A 2 kW laser welding head ends in a tube, and this exchangeable tip guides the beam and the shielding gas onto the weld. With the focus as datum, the tube's end face is 34 mm up the beam and has an M12 × 1 female thread 11 mm deep. A filler wire comes in at 40° to the beam, aimed at the focus, from a guide whose 3.6 mm end stands 14 mm from the focus. The tip must clear both wire and guide while it takes spatter and reflected heat. It is changed by hand with a spanner; 300 are fitted a year.

Copper suits this spot: it carries heat up into the tube, reflects much of the stray laser light, and spatter sticks to it poorly. The part is round, so it is turned from bar and drilled through at 4.8 mm.

The tip stops 6 mm from the focus. The wire's axis then passes about 1.2 mm from its rim. From 7 mm at the tip the outside widens to 15 mm over a length of 16 mm, which leaves about 2.6 mm to the wire guide. A straight 15 mm body would leave only 0.1 mm there, and its rim would stand in the wire's path.

The M12 × 1 end is 9 mm long: a 2.5 mm relief at the shoulder, then 6.5 mm of thread. The relief lets the nozzle seat squarely on the tube's face, so heat can cross there. Two flats, 13 mm across and 8 mm wide, take a thin spanner.

The model, in CadQuery:

```python
"""Nozzle."""

import cadquery as cq

NOZZLE_L = 34
NOZZLE_D = 15
NOZZLE_THREAD = (12, 1)
STAND_OFF = 6  # from the focus to the nozzle's tip, so that the wire passes under it
SPANNER_W = 8
NOZZLE_FLATS = (13, 28)

RELIEF = 2.5
TIP_D = 7
BORE_D = 4.8
EDGE = 0.2

top = NOZZLE_L + 9
thread_r = NOZZLE_THREAD[0] / 2
relief_r = (NOZZLE_THREAD[0] - 1.6) / 2

# Outside and bore, with the square outer edges chamfered and the thread undercut at the shoulder
nozzle = (
    cq.Workplane("XZ")
    .polyline([
        (BORE_D / 2 + EDGE, STAND_OFF),
        (TIP_D / 2, STAND_OFF),
        (NOZZLE_D / 2, 22),
        (NOZZLE_D / 2, NOZZLE_L - EDGE),
        (NOZZLE_D / 2 - EDGE, NOZZLE_L),
        (relief_r, NOZZLE_L),
        (relief_r, NOZZLE_L + RELIEF),
        (thread_r, NOZZLE_L + RELIEF),
        (thread_r, top - EDGE),
        (thread_r - EDGE, top),
        (BORE_D / 2 + EDGE, top),
        (BORE_D / 2, top - EDGE),
        (BORE_D / 2, STAND_OFF + EDGE),
    ])
    .close()
    .revolve(360, (0, 0, 0), (0, 1, 0))
)

# Spanner flats
across, z = NOZZLE_FLATS
flats = (
    cq.Workplane("XY", origin=(0, 0, z))
    .pushPoints([(0, way * (across + NOZZLE_D) / 2) for way in (1, -1)])
    .box(2 * NOZZLE_D, NOZZLE_D, SPANNER_W)
)

result = nozzle.cut(flats)
```
